A wire of 0.5 to 10 mm² (5.3 gauge) is pushed into a terminal, and this part must press it up against a copper roof and hold it against a 90 N pull. Heights are from the rail's back, x from the product's centre and y from the terminal's middle: the roof's underside is at z 39.3, and the wire comes from +x. An upright from x 22.1 to 23.3 has a keyhole at y 3.4 with its sill at z 13.9, 2.4 wide for 0.8 and then 3.8 wide for 1.2; an end wall stands at x 42.5. Across, there is room from y 0 to 6.75. A 1.2 thick release shoe runs down at y 0.1 to 1.3, must pass the wire's edge of the part, and pushes 5.8 down at x 31.9; a 0.6 helper leaf lies inside and shares the load. Yearly need: 500,000.

Gripping thin and thick wires alike takes a long, soft spring, so the strip runs from the upright along the bottom, up the end wall and back along a leg at 40° to the roof. A pull on the wire makes the slanted edge bite harder.

The material is hard stainless strip, 0.7 × 6.5 mm. Stress grows with thickness at a given stroke. At 5.8 mm I estimate 1290 MPa, under a yield of 1400, so the strip can't be much thicker; the helper leaf adds the rest of the force. Bends have a 3 mm inside radius, over four times the thickness.

The tail ends in a T. Its 3.6 mm head passes the keyhole's wide part, and its 2.2 mm neck drops into the narrow one. Even if the neck took all 90 N, it would see only 58 MPa.

A notch at the tip, 1.3 wide and 3.8 long, lets the shoe through, so that it presses on the smooth leg behind the biting edge.

CAD program (CadQuery, mm):

```python
"""Clamp spring. Its slanted leg presses the wire on the terminal's roof, and bites when the wire is pulled.
x and z are as in the brief; y 0 is the strip's middle, which lies at the brief's y 3.4."""

from math import cos, radians, sin, tan
import cadquery as cq

BAR_T = 1.2
UPRIGHT_X = 22.7
ROOF_Z = 39.3
CAGE_X = UPRIGHT_X + BAR_T / 2
CLAMP_T = 0.7
CLAMP_W = 6.5
CLAMP_R = 3
CLAMP_ANGLE = 40
TAIL_X, TAIL_Z, BACK_X, TIP_X = 20.6, 13.9, 42.45, 28.4
TAIL_HEAD, TAIL_NECK, TIP_NOTCH = (1.4, 3.6), 2.2, (3.8, 1.3)
SIN, COS, TAN = (f(radians(CLAMP_ANGLE)) for f in (sin, cos, tan))

hand = 1

# Centres of the two bends
OUTER_R = CLAMP_R + CLAMP_T
BEND_X = BACK_X - OUTER_R
LOW_Z = TAIL_Z + OUTER_R
HIGH_Z = ROOF_Z - (BACK_X - TIP_X) * TAN - OUTER_R * tan(radians((90 - CLAMP_ANGLE) / 2))

# Bent strip: along the outer face to the tip, and back along the inner face
spring = (
    cq.Workplane("XZ", origin=(0, CLAMP_W / 2, 0))
    .moveTo(TAIL_X, TAIL_Z)
    .lineTo(BEND_X, TAIL_Z)
    .tangentArcPoint((BACK_X, LOW_Z), relative=False)
    .lineTo(BACK_X, HIGH_Z)
    .tangentArcPoint((BEND_X + OUTER_R * SIN, HIGH_Z + OUTER_R * COS), relative=False)
    .lineTo(TIP_X, ROOF_Z)
    .lineTo(TIP_X - CLAMP_T * SIN, ROOF_Z - CLAMP_T * COS)
    .lineTo(BEND_X + CLAMP_R * SIN, HIGH_Z + CLAMP_R * COS)
    .tangentArcPoint((BEND_X + CLAMP_R, HIGH_Z), relative=False)
    .lineTo(BEND_X + CLAMP_R, LOW_Z)
    .tangentArcPoint((BEND_X, LOW_Z - CLAMP_R), relative=False)
    .lineTo(TAIL_X, TAIL_Z + CLAMP_T)
    .close()
    .extrude(CLAMP_W)
)

# Tail: a head on a narrower neck
tail_side = (
    cq.Workplane("XY", origin=(0, 0, TAIL_Z))
    .polyline(
        [
            (TAIL_X, TAIL_HEAD[1] / 2),
            (TAIL_X + TAIL_HEAD[0], TAIL_HEAD[1] / 2),
            (TAIL_X + TAIL_HEAD[0], TAIL_NECK / 2),
            (CAGE_X, TAIL_NECK / 2),
            (CAGE_X, CLAMP_W),
            (TAIL_X, CLAMP_W),
        ]
    )
    .close()
    .extrude(CLAMP_T)
)
spring = spring.cut(tail_side).cut(tail_side.mirror("XZ"))

# Notch in one corner of the tip
tip_plane = cq.Plane(
    origin=(TIP_X, -hand * CLAMP_W / 2, ROOF_Z),
    xDir=(COS, 0, -SIN),
    normal=(SIN, 0, COS),
)
notch = cq.Workplane(tip_plane).box(2 * TIP_NOTCH[0], 2 * TIP_NOTCH[1], 4 * CLAMP_T)

result = spring.cut(notch)
```
